A camera sits in a hollow ball that tilts on two hubs. One side of the ball must open to let the camera in, and that side also carries the idle hub.

Interfaces, all centred on the tilt axis:
- Ball: a round recess 124.3 mm across and 3 mm deep, with three M3 threads on a 112 mm circle, at 60°, 180° and 300°.
- Hub, from inside: a flange 34 mm across with three M3 threads on a 27 mm circle, at 90°, 210° and 330°; its 17.5 mm shoulder must pass through to the bearing.
- Fixed arm outside: 1 mm beyond the ball's flat side. Nothing may stand out.

Half the ball's weight rests on the hub, about 40 N at an 8 g launch. It works outdoors, in light rain and dust. Thirty are needed a year.

This lid is also a bearing support, so it should be flat and stiff rather than shaped. A 3 mm disc of 5052-H32 aluminium fills the recess and lies flush; 40 N at its middle is little for it.

It is cut by laser at 124 mm, which leaves 0.15 mm all round in the recess. The middle hole is 17.7 mm, which leaves 0.1 mm all round the hub's 17.5 mm shoulder. Countersunk heads centre themselves in their cones, so the hub follows its screws, and the hole only keeps it within 0.1 mm of the middle. The drilling jig must therefore locate on that hole.

With only 1 mm to the fixed arm, screw heads can't stand proud. All six holes are drilled in a jig to 3.4 mm and countersunk to 6.8 mm. The countersinks go 1.7 mm deep and leave 1.3 mm of plate under each head. Once both arms are off, the three outer screws free the lid with its hub still on it. With its own two screws undone from the far side, the camera comes out through the opening.

The part in build123d (millimetres):

```python
"""Drum lid. X is the tilt axis, from the ball's middle; the lid's outer face is at x = -46 and looks toward -X."""

import math
from build123d import *

X = Vector(1, 0, 0)
DRUM_HALF = 46
HUB_PCD = 27
DRUM_PCD = 112
CUT = Mode.SUBTRACT


def boss(d, at, along, length, mode=Mode.ADD):
    """A round boss, or a hole, from a point along a direction."""
    add(Solid.make_cylinder(d / 2, length, Plane(Vector(at), z_dir=along)), mode=mode)


def countersink(at, out, depth):
    """Seat and clearance hole of an M3 countersunk screw."""
    add(Solid.make_cone(3.4, 1.7, 1.7, Plane(Vector(at), z_dir=-out)), mode=CUT)
    boss(3.4, at, -out, depth, CUT)


def circle_of(count, d, start=0):
    return [(d / 2 * math.cos(a), d / 2 * math.sin(a)) for a in (math.radians(start + 360 * k / count) for k in range(count))]


DRUM_LID_R = 62
DRUM_LID_SCREWS = circle_of(3, DRUM_PCD, 60) + circle_of(3, HUB_PCD, 90)

with BuildPart() as p:
    boss(2 * DRUM_LID_R, (-DRUM_HALF, 0, 0), X, 3)
    boss(17.7, (-DRUM_HALF, 0, 0), X, 3, CUT)
    for y, z in DRUM_LID_SCREWS:
        countersink((-DRUM_HALF, y, z), -X, 3)

result = p.part
```
